I need a drive loop that turns a small crank from a toy robot's wheel axle, 1:1 and without slipping. It shows between the legs and should look like a link chain. Children lay it round both gears by hand, then push the gears onto their shafts, so no loose links and no tools.

Datum: the lower gear's centre, with X toward the upper gear, 73.8 mm away. Both gears have 16 teeth of module 1, 3 mm wide, with a tip radius of 8.9 and a root radius of 6.8. Their hubs are 7.8 mm across. One tooth gap of the upper gear stands 32.1° from X toward Y; the lower gear turns to suit. Flat walls stand 4.1 mm either side of the gears' mid-plane.

The pull is about 0.4 N at low speed, and the gears turn at up to 173 rpm in both directions, indoors. We need 60,000 a year.

With no loose links allowed, the whole loop is one TPU injection moulding whose links bend at film hinges. Mould halves form the cheeks; slides and a mandrel form the space between, and the soft loop stretches off the mandrel.

Each link spans two teeth. Thirty-one links fill the loop at 6.41 mm pitch and run at a radius of 8.17 mm, well inside the teeth. Thirty would ride at 8.54, close to the tips.

A 1.4 mm roller sits in every second gap. A bridge outside the tooth tips also joins the cheeks. These stand 3.6 mm apart, which leaves the teeth 0.3 mm a side. Round bosses give the look of link pins and bring the width to 7.4 mm, 0.4 clear of each wall.

The hinges are 0.8 mm thick and 1.1 long. The pull gives 0.4 / (2 × 0.8 × 1.2) = 0.21 MPa. Bending 45° strains them by 0.4 × 0.785 / 1.1 = 29%, which TPU takes but acetal wouldn't. Their bending life is to be tested.

The part in CadQuery (millimetres):

```python
"""Chain."""

import math
import cadquery as cq

SHOULDER = (-16, 156)
ARM_PITCH = 1
ELBOW = (60, -28)
CRANK_AT, CRANK, ROD = (48, 56), 8, 72
CHAIN_TEETH = 16
CHAIN_LINKS = 31
CHAIN_INSIDE, CHAIN_OUTSIDE, CHAIN_HALF = 1.8, 3, 3.7   # from the middle to a link's cheeks, and to the bosses on them
LINK_CHEEK, LINK_BOSS, LINK_ROLLER, LINK_HINGE = (5.3, 4.2, 1.5), 3.4, 1.4, 0.8
LINK_BRIDGE, LINK_BRIDGE_AT = (1.8, 1), (2.1, -1.9)
ELBOW_AT = cq.Vector(
    (
        cq.Location(cq.Vector(*SHOULDER))
        * cq.Location((0, 0, 0), (0, 0, 1), ARM_PITCH)
        * cq.Location(cq.Vector(*ELBOW))
    ).toTuple()[0]
)
REACH = ELBOW_AT - cq.Vector(*CRANK_AT)
CRANK_ANGLE = math.degrees(math.atan2(REACH.y, REACH.x) + math.acos((CRANK**2 + REACH.Length**2 - ROD**2) / (2 * CRANK * REACH.Length)))
CHAIN_SPAN, CHAIN_SLOPE = math.hypot(*CRANK_AT), math.degrees(math.atan2(CRANK_AT[1], CRANK_AT[0]))
LINK_ANGLE = 2 * 360 / CHAIN_TEETH
CHAIN_R = 2 * CHAIN_SPAN / math.radians(CHAIN_LINKS * LINK_ANGLE - 360)


def chain_links():
    """The place of each link: its roller on the pitch line, X along it. The wheel's gear is at the origin, the crank's on +X."""
    wrap, places = math.pi * CHAIN_R, []
    for k in range(CHAIN_LINKS):
        run = CHAIN_R * math.radians(CRANK_ANGLE - CHAIN_SLOPE + 90 + k * LINK_ANGLE)
        turn, run = divmod(run, wrap + CHAIN_SPAN)
        angle, straight = 180 * turn + math.degrees(min(run, wrap) / CHAIN_R), max(run - wrap, 0)
        places.append(
            cq.Location((0 if turn % 2 else CHAIN_SPAN, 0, 0))
            * cq.Location((0, 0, 0), (0, 0, 1), angle)
            * cq.Location((straight, -CHAIN_R, 0))
        )
    return places


side = (
    cq.Workplane("XY", origin=(0, 0, CHAIN_INSIDE))
    .moveTo(CHAIN_SPAN / 2, 0)
    .slot2D(CHAIN_SPAN + 2 * CHAIN_R + LINK_HINGE, 2 * CHAIN_R + LINK_HINGE)
    .moveTo(CHAIN_SPAN / 2, 0)
    .slot2D(CHAIN_SPAN + 2 * CHAIN_R - LINK_HINGE, 2 * CHAIN_R - LINK_HINGE)
    .extrude(CHAIN_OUTSIDE - CHAIN_INSIDE)
    .mirror("XY", union=True)
)

boss = (
    cq.Workplane("XY", origin=(0, 0, CHAIN_OUTSIDE))
    .circle(LINK_BOSS / 2)
    .extrude(CHAIN_HALF - CHAIN_OUTSIDE)
)
cheeks = (
    cq.Workplane("XY", origin=(0, 0, CHAIN_INSIDE))
    .moveTo((LINK_CHEEK[0] - LINK_CHEEK[1]) / 2, 0)
    .rect(LINK_CHEEK[0], LINK_CHEEK[1])
    .extrude(CHAIN_OUTSIDE - CHAIN_INSIDE)
    .edges("|Z")
    .fillet(LINK_CHEEK[2])
    .union(boss)
    .mirror("XY", union=True)
)
roller = cq.Workplane("XY").circle(LINK_ROLLER / 2).extrude(CHAIN_OUTSIDE, both=True)
bridge = (
    cq.Workplane("XY")
    .box(*LINK_BRIDGE, 2 * CHAIN_OUTSIDE)
    .edges("|Z")
    .fillet(0.3)
    .translate((*LINK_BRIDGE_AT, 0))
)
link = cheeks.union(roller).union(bridge)

links = cq.Workplane("XY").pushPoints(chain_links()).eachpoint(lambda place: link.val().moved(place))
chain = side.union(links)

result = chain
```
